Two nuts on one 50 mm ball screw are held apart by a ring, which sets their preload. The ring comes as two equal halves, so that it can be changed with the nuts still on the screw. Design the half.

Measured from the screw's axis and the middle of the gap:
- The nuts' end faces stand 7.04 mm apart, nominally; each ring is adjusted to its pair, to microns.
- Each face has a recess 62 mm in diameter and 2.5 mm deep, with which the ring must centre the nuts.
- The nuts' flat faces run from 63 to 91.7 mm diameter. Nothing may stand outside 92.7 mm.
- A key 8 mm wide and 40 mm long crosses the gap at the joint between the halves, its base 38.5 mm from the axis.
- For removal, the gap opens by 5 mm.
- The ring carries 58 kN of thrust and must keep grease in.
- 600 halves a year.

Thickness is what matters here, so the half is hardened 100Cr6, which grinds flat and keeps its size. A ring is turned with 0.5 mm to spare on the diameters of the lips and the outside, hardened and split by wire. The wire takes about 0.3 mm, so it also cuts the notch, 4.1 mm from the split face of each half. The two halves are then butted and ground together, first round and then flat, last of all to suit their nuts.

A lip on each face, 61.95 mm in diameter and 2 mm high, centres the nuts and stops the halves from moving outward. Two lips need 4 mm of opening, and 5 mm is there.

The outside is 92.6 mm, and the 54 mm bore clears the screw. Each half bears on about 1,700 mm², so its 29 kN gives 17 N/mm².

The split runs through the middle of the key's notch, so each half has half a notch, with 0.1 mm of play at the key's side and base. One shape, turned over, then serves for both halves. They butt without a gap, which keeps the grease in.

The model, in FreeCAD:

```python
"""Spacer half."""

import math
import FreeCAD as App
import Part
from FreeCAD import Vector

BALL_D = 6.35
ARCH_R, ARCH_OFFSET = 3.3, 0.085  # Gothic arch of nut and screw, square to the helix, contact at 47 degrees
RECESS_D = 62
AXIAL_PLAY = 4 * (math.sqrt((ARCH_R - BALL_D / 2) ** 2 - ARCH_OFFSET**2) - ARCH_OFFSET)  # of both nuts on the screw
SQUEEZE = 0.01  # presses the two nuts' balls onto opposite flanks of the screw with 4 kN
SPACER_T, SPACER_D = 7 + AXIAL_PLAY + SQUEEZE, 92.6  # the halves butt, and so shut the ball space
SPACER_BORE_D = 54
LIP_D, LIP_H = RECESS_D - 0.05, 2  # one on each face: they centre the nuts and keep the halves together
KEY_W, KEY_H, KEY_L, KEY_FLOOR = 8, 7, 40, 38.5  # DIN 6885 form E, h9 in N9 keyways
NOTCH_PLAY = 0.1  # of the spacer round the key


def cylinder(diameter, height):
    """A cylinder on the z axis, centred on the origin."""
    return Part.makeCylinder(diameter / 2, height, Vector(0, 0, -height / 2))


half = cylinder(SPACER_D, SPACER_T)
half = half.fuse(cylinder(LIP_D, SPACER_T + 2 * LIP_H))
half = half.cut(cylinder(SPACER_BORE_D, 2 * SPACER_T + 2 * LIP_H))
notch_w = KEY_W + 2 * NOTCH_PLAY
notch = Part.makeBox(  # notch for the key
    2 * KEY_H, notch_w, KEY_L, Vector(KEY_FLOOR - NOTCH_PLAY, -notch_w / 2, -KEY_L / 2)
)
half = half.cut(notch)
other_half = Part.makeBox(2 * SPACER_D, SPACER_D, 2 * SPACER_D, Vector(-SPACER_D, 0, -SPACER_D))
half = half.cut(other_half).removeSplitter()

result = half
Part.show(result)
```
